Design the bracket that holds a figure's metal mask above its shoulder bar. From the bar's axis, the bracket's seat is the floor of a slot 15.4 mm wide, 7.5 mm out, facing up and 50° backward from vertical; one M4 screw passes through its centre. The mask's level underside lies 39.5 mm above the axis, with its M3 screw 12.5 mm behind the axis. A visitor may push the head with 20 N at 100 mm above the axis, in any direction. The figure works indoors, and one bracket is needed a year.

Two seats at different angles call for a bent strap. It is 4.5 mm thick with inside radii of 4 mm, and 6061-T6 is likely to crack when bent that tightly. For a single piece it is simpler to mill the whole outline on its side from square bar. The radii then suit the cutter, and no bending tool is needed.

The strap is 15 mm wide, so the slot's walls keep the head from turning on its one screw. Its foot lies on the slanted floor, the middle stands upright and the top turns back level under the mask.

The weakest section is at the foot's 4.5 mm hole. A push of 20 N at a lever of 95 mm gives 1.9 N m on 35 mm³, or 54 MPa. That leaves a good reserve for harder knocks. Each hole is square to its own seat, so the two are drilled in a jig.

The model, in CadQuery:

```python
"""Neck."""

import math

import cadquery as cq

CLEAR = {3: 3.4, 4: 4.5, 5: 5.5}  # clearance holes
BREAST_TILT = 50
NECK_W, NECK_T, NECK_SEAT, NECK_FOOT, NECK_BEND_R, NECK_FLANGE_Y = 15, 4.5, 7.5, (-5.5, 5), 4, 19  # thick enough for a knock on the mask
MASK_Y, MASK_Z, MASK_SCREW_Y = 16.5, 39.5, 4

tilt = math.radians(BREAST_TILT)
NECK_FOOT_PLANE = cq.Plane(
    origin=(0, NECK_SEAT * math.sin(tilt), NECK_SEAT * math.cos(tilt)),
    xDir=(1, 0, 0),
    normal=(0, math.sin(tilt), math.cos(tilt)),
)


def foot(s, h):
    """The (y, z) of a point of the foot, s along it and h above its seat."""
    return NECK_FOOT_PLANE.toWorldCoords((0, -s, h)).toTuple()[1:]


r, outer = NECK_BEND_R, NECK_BEND_R + NECK_T
low = foot(NECK_FOOT[1], outer)  # centre of the lower bend
high = (low[0], MASK_Z - outer)  # the upper one is square

neck = (
    cq.Workplane("YZ")
    .moveTo(*foot(NECK_FOOT[1], NECK_T))
    .lineTo(*foot(NECK_FOOT[0], NECK_T))
    .lineTo(*foot(NECK_FOOT[0], 0))
    .lineTo(*foot(NECK_FOOT[1], 0))
    .tangentArcPoint((low[0] - outer, low[1]), relative=False)
    .lineTo(high[0] - outer, high[1])
    .tangentArcPoint((high[0], MASK_Z), relative=False)
    .lineTo(NECK_FLANGE_Y, MASK_Z)
    .lineTo(NECK_FLANGE_Y, MASK_Z - NECK_T)
    .lineTo(high[0], MASK_Z - NECK_T)
    .tangentArcPoint((high[0] - r, high[1]), relative=False)
    .lineTo(low[0] - r, low[1])
    .tangentArcPoint(foot(NECK_FOOT[1], NECK_T), relative=False)
    .close()
    .extrude(NECK_W / 2, both=True)
)

foot_hole = cq.Workplane(NECK_FOOT_PLANE).circle(CLEAR[4] / 2).extrude(NECK_T)
mask_hole = (
    cq.Workplane("XY", origin=(0, MASK_Y - MASK_SCREW_Y, MASK_Z))
    .circle(CLEAR[3] / 2)
    .extrude(-NECK_T)
)

result = neck.cut(foot_hole).cut(mask_hole)
```
